One side of a robot's tilting wrist hangs on a reducer, the other on this hollow journal. A drive shaft runs through it at up to 6000 rpm. Stations are from the wrist body's mounting face, outward positive.
- Wrist body: a 58 mm bore and six M4 threads on a 68 circle, in a recess 87 across.
- Outer bearing, 40 × 52 × 7, from 15 to 22, and a seal for a 40 mm shaft from 10 to 15. Both sit in a fixed cap that is pushed on blind and whose end face is at 10.
- Drive shaft bearings, 15 × 28 × 7, from -5 to 2 and from 19.5 to 26.5.
- Between them a seal, 18 × 26 × 4, keeps the wrist's grease off a belt outside.
- Load: the forearm's 281 N m peak, taken over 98 mm between supports, puts 2.9 kN on the outer bearing.
- The wrist tilts ±130°.
- 300 a year.

Bearings inside and out must run true to one another, so this is one C45 turning with both bearing seats and the outer journal ground.

A 58 mm pilot, 4 mm long, centres it in the wrist. The flange is 77 across and 5 thick. M4 cap heads on it end at 9, 1 mm short of the cap.

The 40 mm journal runs from 5 to 22 and carries the seal's lip and the bearing side by side. From 22 to 26 it tapers to 36.8, so that the seal's lip opens when the cap is pushed on.

Inside, a 28 mm seat at each end takes a shaft bearing. The bore narrows to 25 between them and leaves a 1.5 mm shoulder for the inner one. From the outer end a 26 mm step, with its floor at 14.5, takes the grease seal and forms the outer bearing's shoulder. The wall between journal and outer seat is 6 mm, ample for 2.9 kN. The part is blackened.

CAD program (CadQuery, mm):

```python
"""Trunnion."""

import math
import cadquery as cq

FIT = 0.04  # play of a pilot, off the shaft
PRESS = 0.02  # twice the oversize, on diameter, of a journal that a bearing is pressed on
LEAD = 0.5  # lead-in chamfer
CLEARANCE = {3: 3.4, 4: 4.5, 5: 5.5, 6: 6.6, 8: 9, 10: 11, 12: 13.5}
SEAL_ENTRY, SEAL_CONE = {32: 29.2, 40: 36.8, 55: 51.3}, 4  # DIN 3760 by shaft: small end of the cone that opens a seal's lip; its length

SEAL_6, SEAL_6_FLOOR = (18, 26, 4), 14.5  # between the drive shaft's bearings, it keeps the wrist's grease off the belt
SEAL_5 = (40, 52, 5)
TRUNNION_SHAPE = ((14, -4, 0.3), (29 - FIT / 2, -4, LEAD), (29 - FIT / 2, 0), (38.5, 0, LEAD), (38.5, 5, LEAD), (20 + PRESS / 4, 5), (20 + PRESS / 4, 26 - SEAL_CONE), (SEAL_ENTRY[SEAL_5[0]] / 2, 26), (14, 26, 0.3), (14, 19.5), (SEAL_6[1] / 2, 19.5, 0.3), (SEAL_6[1] / 2, SEAL_6_FLOOR), (12.5, SEAL_6_FLOOR), (12.5, 2), (14, 2))


def chamfered(corners):
    """The corners of a turned shape; a third number chamfers that corner."""
    points = []
    for before, here, after in zip(corners[-1:] + corners[:-1], corners, corners[1:] + corners[:1]):
        for other in (before, after) if len(here) > 2 else (here,):
            share = here[2] / math.dist(here[:2], other[:2]) if len(here) > 2 else 0
            points.append((here[0] + (other[0] - here[0]) * share, here[1] + (other[1] - here[1]) * share))
    return tuple(points)


TRUNNION_SCREWS = cq.Workplane("XY").polarArray(68 / 2, 0, 360, 6).circle(CLEARANCE[4] / 2).extrude(5)

result = (
    cq.Workplane("XZ")
    .polyline(chamfered(TRUNNION_SHAPE))
    .close()
    .revolve(360, (0, 0, 0), (0, 1, 0))
    .cut(TRUNNION_SCREWS)
)
```
